A valve stem is sealed by a spring-loaded packing set in the bonnet's neck. This part closes the neck and holds the set in. Depths are from the neck's top face.

- Neck: tapped M22 × 1.5 to 12 mm deep. Below 15 mm it narrows to the 16 mm packing bore.
- The top of the packing set must be held exactly 17 mm deep.
- The stem, 7.96 mm across, slides 19.1 mm through the part. Other parts guide it, and this one must not touch it.
- Push from below: about 750 N from 49.6 bar on the packing, plus the spring's 85 N.
- An M36 × 1.5 nut, 34.4 mm inside its thread, has to pass over the fitted part.
- Lock nuts on the stem come down to 51 mm above the neck.
- A fitter tightens it with an ordinary spanner. Steam may leak past the packing.
- 3,000 a year.

The packing's depth should not depend on the fitter's feel. So the hexagon seats hard on the neck, and the nose length fixes the set at 17 mm.

I turn it from 30 mm hexagon bar in 316, so the spanner flats need no milling. Their corners would be 34.6 mm across and foul the M36 nut; turned down to 34 mm, they pass. The head is 13.5 mm high, enough for a good spanner grip and far below the lock nuts.

The M22 × 1.5 thread ends at 12 mm, with a 3 mm relief under the head so that the shoulder can seat. Nine millimetres of thread carry the 835 N easily. Below it a 15.6 mm nose enters the packing bore with 0.2 mm of room a side.

The stem hole is 8.5 mm, which leaves 0.27 mm all round, so the stem runs only in its guides.

The model, in OpenSCAD:

```openscad
// Packing follower.

$fn = 96;

RELIEF = 3;
RELIEF_DEPTH = 1.1;
STEM_D = 8;
BOX_D = 16;
GLAND_D = 22;
GLAND_L = 12;
GLAND_NOSE = 5;
FOLLOWER_AF = 30;
FOLLOWER_D = 34;
FOLLOWER_H = 13.5;
eps = 0.01;

// Origin under the hexagon, which seats on the bonnet's neck and passes through the M36 nut
r = FOLLOWER_D / 2;
thread = GLAND_D / 2;
nose = BOX_D / 2 - 0.2;
low = -GLAND_L - GLAND_NOSE;

module hexagon() {
    cylinder(d = FOLLOWER_AF / cos(30), h = 2 * (FOLLOWER_H - low), center = true, $fn = 6);
}

module follower() {
    difference() {
        intersection() {
            rotate_extrude()
                polygon([
                    [0, low], [nose - 0.3, low], [nose, low + 0.3], [nose, -GLAND_L],
                    [thread - 1, -GLAND_L], [thread, 1 - GLAND_L],
                    [thread, -RELIEF], [thread - RELIEF_DEPTH, -RELIEF],
                    [thread - RELIEF_DEPTH, 0], [r, 0], [r, FOLLOWER_H - 1],
                    [r - 2.2, FOLLOWER_H], [0, FOLLOWER_H],
                ]);
            hexagon();
        }
        translate([0, 0, low - eps])
            cylinder(d = STEM_D + 0.5, h = FOLLOWER_H - low + 2 * eps);
    }
}

follower();
```
